If the control fails, this piece stops the robot's waist. It slides in a curved track under the turntable, between two rubber buffers, and is struck by a fixed pin on the base.

Heights are from the turntable's underside, radii from the waist axis. The track runs from radius 48 to 66 mm and from 8 to 19.5 mm up, over 226° centred on the back. Each buffer is 68.3° long when free, and nothing may rattle. A plate from 5.5 to 8 mm closes the track; it is open beyond radius 55.5 mm for 28° to each side of the back.

The pin stands at the front: Ø6, at radius 63.5 mm, its tip 5 mm up. The base's top lies 1 mm below the underside. Within it the waist reducer's flange reaches 0.5 mm up, out to radius 57.5 mm, and the flange's screw heads 4.5 mm up, out to radius 54.5 mm. The waist must turn ±175° freely and meet the stop before 176°. The pin then pushes with 2.4 kN. 200 a year.

The pin and this piece meet on a strip only 4 mm high, so the steel must be hard as well as tough. I mill it from 42CrMo4, harden it to 45 HRC and blacken it.

The body is a 90° arc. That leaves 68° for each buffer, so both are pressed by 0.3° and nothing rattles. It has 0.2 mm of play at each curved side and 0.3 mm in height, and slides freely.

A finger reaches 7 mm down through the opening and overlaps the pin by 4 mm. It is 4 mm wide: half of that and the pin's radius make 5 mm, or 4.5° at the pin, so contact comes at 175.5°. A finger 6 mm wide would touch before 175°.

Fillets of 2.5 mm thicken its root. The weakest section lies just inside them, 3.3 mm from the middle of the contact, where the finger is 4.3 mm wide and 9.8 mm deep: 2,400 × 3.3 / 30 = 260 MPa.

The model, in CadQuery:

```python
"""Stop dog. The origin is on the waist axis, 153 mm below the turntable's underside; x points to the front, z up."""

import math
import cadquery as cq

TRACK_R = (48, 66)
TRACK_Z = (161, 172.5)
DOG_ARC, DOG_PLAY, DOG_T = 45, 0.2, 11.2
FINGER_R, FINGER_T, FINGER_L, FINGER_ROOT = 56, 4, 7, 2.5


def sector(radii, start, end, corner, z, height):
    """The part of a ring between two angles, with round corners."""

    def at(radius, angle):
        return radius * math.cos(math.radians(angle)), radius * math.sin(math.radians(angle))

    middle = (start + end) / 2
    return (
        cq.Workplane("XY", origin=(0, 0, z))
        .moveTo(*at(radii[0], start))
        .lineTo(*at(radii[1], start))
        .threePointArc(at(radii[1], middle), at(radii[1], end))
        .lineTo(*at(radii[0], end))
        .threePointArc(at(radii[0], middle), at(radii[0], start))
        .close()
        .extrude(height)
        .edges("|Z")
        .fillet(corner)
    )


low, inner, outer = TRACK_Z[0], TRACK_R[0] + DOG_PLAY, TRACK_R[1] - DOG_PLAY

finger = (
    cq.Workplane("YZ", origin=(-TRACK_R[1], 0, 0))
    .moveTo(-FINGER_T / 2, low - FINGER_L)
    .lineTo(FINGER_T / 2, low - FINGER_L)
    .lineTo(FINGER_T / 2, low - FINGER_ROOT)
    .tangentArcPoint((FINGER_ROOT, FINGER_ROOT), relative=True)
    .lineTo(FINGER_T + FINGER_ROOT, low)
    .lineTo(FINGER_T + FINGER_ROOT, low + DOG_T)
    .lineTo(-FINGER_T - FINGER_ROOT, low + DOG_T)
    .lineTo(-FINGER_T - FINGER_ROOT, low)
    .lineTo(-FINGER_T / 2 - FINGER_ROOT, low)
    .tangentArcPoint((FINGER_ROOT, -FINGER_ROOT), relative=True)
    .close()
    .extrude(TRACK_R[1] - FINGER_R)
)
finger = finger.intersect(
    cq.Workplane("XY", origin=(0, 0, low - FINGER_L)).circle(outer).extrude(FINGER_L + DOG_T)
)

dog = sector((inner, outer), 180 - DOG_ARC, 180 + DOG_ARC, 1, low, DOG_T).union(finger)

result = dog
```
